This body carries the contacts of a floating 48 V connector that a server tray pushes onto a 6.00 ±0.20 mm busbar inside an earthed cage 20.00 ±0.35 mm wide and 22 at its lead-ins, from up to 3 mm off centre. Measured from the middle and from the mounting face, it takes two M3 heat-set inserts, 6 mm long and for 4 mm bores, at 22.5 mm either side, and on each side of the bar a contact stack 22 mm high, from 4.9 to 7.1 mm out, reaching 26.8 mm forward; outside lie three earth springs a side, 3.2 mm wide at 8.7 mm pitch, whose tips dip to 8 mm from the middle. Two copper bars, 12 x 3 mm, cross behind it from 15.4 mm back, 8 mm above and below the middle, and a rear cover is held by two 2.9 mm tapping screws. It sees 80 N in mating and 105 °C, must not fit its panel upside down despite 4 mm of total height float, and 50,000 are needed a year.

The body must find the cage, guide the bar and back the contacts. I mould it in PA6-GF30 V0 along the mating axis, with 0.6 degrees of draft; nose, slot and pockets all open forward or backward, so the tool needs no slide.

The nose is 18.4 mm wide at its root and 14 at its tip, which gives 4 mm of capture at the cage's 22 mm lead-ins, 1 more than it needs; without them a cage at its low limit of 19.65 would leave only 2.8. The slot opens to 11 mm at its mouth and narrows to 6.4 at its floor, 0.2 mm a side round a nominal bar. Pockets behind the fingers stop them before they are overbent. Grooves outside let the earth springs' tips lie below the wall's surface, where the cage cannot catch them; 0.8 to 1 mm of wall is left between groove and pocket.

The ears span 60 mm, are 8 mm thick and are cored from behind round the insert bosses. Posts at the back carry the copper bars. A key under the nose stands 5 mm high, so the 4 mm of float cannot hide it.

The part in FreeCAD (millimetres):

```python
"""Clip housing."""

from math import radians, tan

import FreeCAD as App
import Part
from FreeCAD import Vector

draft, play, slack = 0.6, 0.1, 0.3  # slack takes up the scatter of two pieces
slope = tan(radians(draft))
clip_h, clip_wall = 27, 2
nose_w, nose_l, tip_w, tip_l = 18.4, 30, 14, 2.8  # enters the Open Rack V3 cage, 20 wide and 22 at its lead-ins, from 3 off centre
slot_w, slot_floor, mouth_w, mouth_l = 6.4, 2, 11, 2.2  # gathers the pointed nose of the Open Rack V3 bar, 6 thick, and guides it
groove_w, groove_z = 4.2, 5
groove_floor = [(6.55, nose_l), (6.6, 26.8), (7.85, 21.3), (8.05, groove_z)]  # x and z
ears_w, ear_t, ear_r = 60, 8, 3
screw_x, seat_d, seat_l = 22.5, 6.5, 2  # Open Rack V3 screw mount: it floats 3 across and 2 up on the tray's two M3 shoulder screws
key_x, key_w, key_h, key_l = -4.6, 2, 5, 10  # polarity key under the nose, for a notch in the panel's cut-out; higher than the whole float
insert_d = 4
boss_d = 8.5
box_w = 28
box_l = 12
cover_end = 30
window_x, window_w, window_h, window_l = 15.2, 4.6, 5.4, 5.5
bolt_x = 10.6
bolt_y = 3.5
bolt_d = 2.9
pilot_d = 2.4
post_x, post_w, pad_h = 9.5, 1.8, 0.6
base_t, pocket_x, pocket_h, seat_x = 2.5, 2, 23, 7.1  # a pole's stack lies on its seat
pocket_wall = [(seat_x + slope * base_t, -base_t), (seat_x - slope * 21, 21), (5.8, 26.3), (5.75, 27.3)]  # x and z
rib_t = 1.6
tail_t = 3
tail_y = 8
tail_w = 12
tail_end = cover_end - clip_wall - pad_h
tail_front = tail_end - tail_w
sleeve_t = 0.5
ground_t = 0.6
ground_pitch = 8.7
tab_x = 17
tab_w = 5
tab_r = 1.8


def rounded(x, y, z, width, height, r):
    """The corner arcs of a rectangle centred on x, y, z, with corners of radius r."""
    arcs = []
    for i, (sx, sy) in enumerate([(1, 1), (-1, 1), (-1, -1), (1, -1)]):
        center = Vector(x + sx * (width / 2 - r), y + sy * (height / 2 - r), z)
        arcs.append(Part.makeCircle(r, center, Vector(0, 0, 1), 90 * i, 90 * i + 90))
    return arcs


def sides(arcs):
    """The end points of the straight side that follows each arc."""
    return [(a.Vertexes[1].Point, b.Vertexes[0].Point) for a, b in zip(arcs, arcs[1:] + arcs[:1])]


def skin(sections):
    """The solid through sections given by their arcs, with flat sides."""
    faces = []
    for arcs in (sections[0], sections[-1]):
        edges = []
        for arc, (a, b) in zip(arcs, sides(arcs)):
            edges += [arc, Part.makeLine(a, b)]
        faces.append(Part.Face(Part.Wire(edges)))
    for arcs0, arcs1 in zip(sections, sections[1:]):
        for (a, b), (d, c) in zip(sides(arcs0), sides(arcs1)):
            faces.append(Part.Face(Part.makePolygon([a, b, c, d, a])))
        for arc0, arc1 in zip(arcs0, arcs1):
            if arc0.Curve.Radius == arc1.Curve.Radius:
                faces.append(Part.makeRuledSurface(arc0, arc1))
            else:  # a cone about the corner's axis
                line = Part.makeLine(arc0.Vertexes[0].Point, arc1.Vertexes[0].Point)
                faces.append(line.revolve(arc0.Curve.Center, Vector(0, 0, 1), 360 / len(arcs0)))
    shell = Part.makeCompound(faces)
    shell.sewShape()
    return Part.makeSolid(shell.Shells[0])


def block(z, width, height, r, length, x=0, y=0):
    """A drafted block with rounded corners, which narrows from z over a signed length."""
    lean = slope * abs(length)
    return skin([
        rounded(x, y, z, width, height, r),
        rounded(x, y, z + length, width - 2 * lean, height - 2 * lean, r - lean),
    ])


def corners(x, y):
    """The four points at x and y to both sides of the centre."""
    return [(x, y), (-x, y), (x, -y), (-x, -y)]


def channel(floor, open_x, width, r):
    """A hollow along z between open_x and the points (x, z) of its floor; its sides draw in from the first."""
    sections = []
    for x, z in floor:
        lean = slope * abs(z - floor[0][1])
        x0, x1 = sorted((x, open_x + lean))
        sections.append(rounded((x0 + x1) / 2, 0, z, x1 - x0, width - 2 * lean, r))
    return skin(sections)


def half_turn(body):
    """The body turned to the other pole."""
    return body.rotated(Vector(0, 0, 0), Vector(0, 0, 1), 180)


def across(points):
    """A prism over the points (x, z), through the whole height of the clip."""
    outline = [Vector(x, -clip_h, z) for x, z in points]
    return Part.Face(Part.makePolygon(outline + outline[:1])).extrude(Vector(0, 2 * clip_h, 0))


groove, pocket = channel(groove_floor, nose_w, groove_w, 0.4), channel(pocket_wall, pocket_x, pocket_h, 0.4)

housing = block(0, ears_w, clip_h, ear_r, -ear_t)
housing = housing.fuse(block(0, box_w, clip_h, 0.5, -box_l))
housing = housing.fuse(block(0, nose_w, clip_h, 1, nose_l))
housing = housing.fuse(block(-tab_r, key_w, key_h + 1, 0.5, tab_r + key_l, key_x, (1 - key_h - clip_h) / 2))
housing = housing.removeSplitter()

# Slot for the bar, with a mouth that takes up the float
throat = nose_l - mouth_l
throat_x = slot_w / 2 + slope * (throat - slot_floor)
slot = across([
    (-slot_w / 2, slot_floor),
    (slot_w / 2, slot_floor),
    (throat_x, throat),
    (mouth_w / 2, nose_l),
    (-mouth_w / 2, nose_l),
    (-throat_x, throat),
])
floor_edges = [
    e for e in slot.Edges
    if e.BoundBox.ZMax < slot_floor + 0.1 and e.BoundBox.XLength < 0.1
]
housing = housing.cut(slot.makeFillet(0.8, floor_edges))

# Lead-ins for the cage
lead_in = across([(tip_w / 2, nose_l), (nose_w / 2, nose_l - tip_l), (nose_w / 2, nose_l)])
housing = housing.cut(lead_in).cut(lead_in.mirror(Vector(0, 0, 0), Vector(1, 0, 0)))

# Grooves for the ground fingers
for y in (-ground_pitch, 0, ground_pitch):
    finger_groove = groove.translated(Vector(0, y, 0))
    housing = housing.cut(finger_groove).cut(half_turn(finger_groove))

# Room for the poles; the pockets' walls stop the fingers before they are overbent
housing = housing.cut(block(-box_l, box_w - 2 * clip_wall, pocket_h + slack, 0.5, box_l - base_t))
housing = housing.cut(pocket).cut(half_turn(pocket))

# Bosses for the cover's screws, and ribs that back the combs
bolt_l = box_l - base_t
bolt_spot = Vector(-bolt_x, -bolt_y, -box_l)
boss = Part.makeCone(bolt_d + play - slope * bolt_l, bolt_d + play, bolt_l, bolt_spot)
rib_x0, rib_x1 = pocket_wall[0][0], box_w / 2 - 1
ribs = [
    block(-base_t, rib_x1 - rib_x0, rib_t, 0.4, base_t - box_l, x, y)
    for x, y in corners((rib_x0 + rib_x1) / 2, bolt_y)
]
pilot = Part.makeCone(pilot_d / 2, pilot_d / 2 - slope * bolt_l, bolt_l, bolt_spot)
housing = housing.fuse([boss, half_turn(boss)] + ribs)
housing = housing.cut(pilot).cut(half_turn(pilot))

# Posts on which the tails are clamped, and tongues that close the cover's slots in front of the sleeves
posts = [
    block(-base_t, post_w, tail_t + 0.8, 0.3, base_t - tail_front, x, y)
    for x, y in corners(post_x, tail_y + (tail_t + 0.8) / 2)
]
tongues = [
    block(
        -box_l, clip_wall - 3 * play, tail_t + 2 * sleeve_t, 0.3, box_l - tail_front + sleeve_t + play,
        x, y,
    )
    for x, y in corners((box_w - clip_wall - play) / 2, tail_y + tail_t / 2)
]
housing = housing.fuse(posts + tongues)

# Windows and screw seats in the ears
for side in (1, -1):
    housing = housing.cut(block(0, window_w, window_h + 2 * play, 0.2, -window_l, side * window_x))
    hole = Part.makeCylinder(insert_d / 2, ear_t, Vector(side * screw_x, 0, -ear_t))
    seat = Part.makeCylinder(seat_d / 2, seat_l, Vector(side * screw_x, 0, -seat_l))
    housing = housing.cut(hole.fuse(seat))

# Ears cored from behind
core_l = ear_t - clip_wall
middle, screw_bosses = [], []
for z, lean in ((-ear_t, 0), (-clip_wall, slope * core_l)):
    middle.append(rounded(0, 0, z, box_w + 1 + 2 * lean, clip_h + 2 * lean, 0.5 + lean))
    screw_bosses.append([
        Part.makeCircle(boss_d / 2 + lean, Vector(screw_x, 0, z), Vector(0, 0, 1), -90, 90),
        Part.makeCircle(boss_d / 2 + lean, Vector(-screw_x, 0, z), Vector(0, 0, 1), 90, 270),
    ])
core = block(-ear_t, ears_w - 2 * clip_wall, clip_h - 2 * clip_wall - 1, 1, core_l)
core = core.cut(skin(middle)).cut(skin(screw_bosses))
housing = housing.cut(core)

# Seats for the ground contacts' tabs
bed_h = clip_h - 2 * ground_t
tab_bed = Part.makeBox(ears_w, bed_h, ear_t, Vector(-ears_w / 2, -bed_h / 2, -ear_t))
tab_bed = tab_bed.makeFillet(tab_r, [e for e in tab_bed.Edges if e.BoundBox.XLength > 1])
seat_w = tab_w + 2 * slack
for x in (tab_x, -tab_x):
    tab_seat = Part.makeBox(seat_w, clip_h + 1, ear_t, Vector(x - seat_w / 2, -(clip_h + 1) / 2, -ear_t))
    housing = housing.cut(tab_seat.cut(tab_bed))

result = housing.removeSplitter()
Part.show(result)
```
